Behind the door opening of a control cabinet's 2 mm side panel, something must stop the door, carry its seal and give the locks a hold. The door is 552 × 926 mm with one upper corner cut off by 234 mm each way, its folded edge reaches 15 mm in from the panel's outer face, and the opening is 3 mm larger all round. The seal is a 14 × 6 mm foam strip to be squeezed by 2 mm, and two quarter-turn locks, 47 mm from the door's straight rear edge, swing tongues 45 mm long at a depth of 21 mm from the outer face. Dust must stay out, and 200 cabinets a year are built.

The depths add up from the door. Its edge is at 15 mm, and a 6 mm foam squeezed to 4 mm puts the seat at 19 mm. With 2 mm sheet the back of the seat is at 21 mm, just where the lock tongues turn.

The seat and its five walls are one piece of DC01, laser cut and bent. A frame pieced together from strips would need its seat levelled under the seal. The corners between the walls have to be welded shut against dust. Walls no longer than their bends would end 5.7 mm apart at the three square corners and 5.2 mm apart at the two blunt ones, too wide for a weld to bridge in 2 mm sheet. So beyond the bend each wall runs on by 3.8 mm at a square corner and by 2.6 mm at a blunt one. That leaves the walls' inner edges 0.3 to 0.4 mm apart, so that they pass each other when they are bent. The weld has only the groove outside them to fill, and at the bend a hole about 3 mm wide, which is filled over a copper bar held inside.

The walls stand 2 mm outside the panel's opening and meet the panel's back, so the weld is out of sight and the door's edge can't rub on it.

The seat reaches 18 mm inside the door's edge. That carries the whole 14 mm foam strip, and the tongues, which end 2 mm short of the door's edge, overlap it by 16 mm.

CAD program (FreeCAD, mm):

```python
"""Jamb."""

import math

import FreeCAD as App
import Part
from FreeCAD import Vector

SHEET = 2
DOOR_X, DOOR_Z, DOOR_CUT, DOOR_DEPTH, DOOR_GAP = (230, 782), (207, 1133), 234, 15, 3
Z = Vector(0, 0, 1)


def prism(points, z, height):
    face = Part.Face(Part.makePolygon(points + points[:1]))
    face.translate(Z * z)
    return face.extrude(Z * height)


def fold(a, b, depth, t):
    """A sheet bent down along the edge from a to b, with an inside radius of one thickness."""
    along = (b - a).normalize()
    out = along.cross(Z)
    start = a + along * t

    def at(x, y):
        return start + out * x - Z * y

    def bend(radius):
        s = radius * math.sqrt(0.5)
        return at(0, 2 * t - radius), at(s, 2 * t - s), at(radius, 2 * t)

    outer, inner = bend(2 * t), bend(t)
    section = Part.Wire([
        Part.LineSegment(at(-1, 0), outer[0]).toShape(),
        Part.Arc(*outer).toShape(),
        Part.LineSegment(outer[2], at(2 * t, depth)).toShape(),
        Part.LineSegment(at(2 * t, depth), at(t, depth)).toShape(),
        Part.LineSegment(at(t, depth), inner[2]).toShape(),
        Part.Arc(inner[2], inner[1], inner[0]).toShape(),
        Part.LineSegment(inner[0], at(-1, t)).toShape(),
        Part.LineSegment(at(-1, t), at(-1, 0)).toShape(),
    ])
    return Part.Face(section).extrude(along * ((b - a).Length - 2 * t))


def pan(corners, depth, t=SHEET):
    """A sheet with its face on the XY plane, and a flange folded down from each edge, counter-clockwise. The corners are those of the flat middle."""
    flanges = [fold(a, b, depth, t) for a, b in zip(corners, corners[1:] + corners[:1])]
    return prism(corners, -t, t).multiFuse(flanges)


def door_outline(grow=0):
    (x0, x1), (z0, z1), lean = DOOR_X, DOOR_Z, grow * math.tan(math.pi / 8)
    return [
        Vector(x0 - grow, z0 - grow, 0),
        Vector(x1 + grow, z0 - grow, 0),
        Vector(x1 + grow, z1 - DOOR_CUT + lean, 0),
        Vector(x1 - DOOR_CUT + lean, z1 + grow, 0),
        Vector(x0 - grow, z1 + grow, 0),
    ]


JAMB_IN = DOOR_DEPTH + 4
JAMB_LIP = 18
WELD_GAP = 0.2  # each wall ends so far short of the line where the inner faces meet


def make_jamb():
    """A rebate all round the opening: the door closes on it, and the locks' tongues turn in behind it."""
    jamb = pan(door_outline(DOOR_GAP), JAMB_IN)
    corners = door_outline(DOOR_GAP + SHEET)  # of the walls' inner faces
    walls = []
    for a, b in zip(corners, corners[1:] + corners[:1]):  # beyond the bend the walls run on to the corners, which are welded shut
        along = (b - a).normalize()
        a, b, out = a + along * WELD_GAP, b - along * WELD_GAP, along.cross(Z) * SHEET
        walls.append(prism([a, a + out, b + out, b], -JAMB_IN, JAMB_IN - 2 * SHEET))
    jamb = jamb.multiFuse(walls)
    jamb = jamb.cut(prism(door_outline(-JAMB_LIP), -SHEET, SHEET)).removeSplitter()
    return jamb.mirror(Vector(0, 0, -(JAMB_IN + SHEET) / 2), Z)


result = make_jamb()
Part.show(result)
```
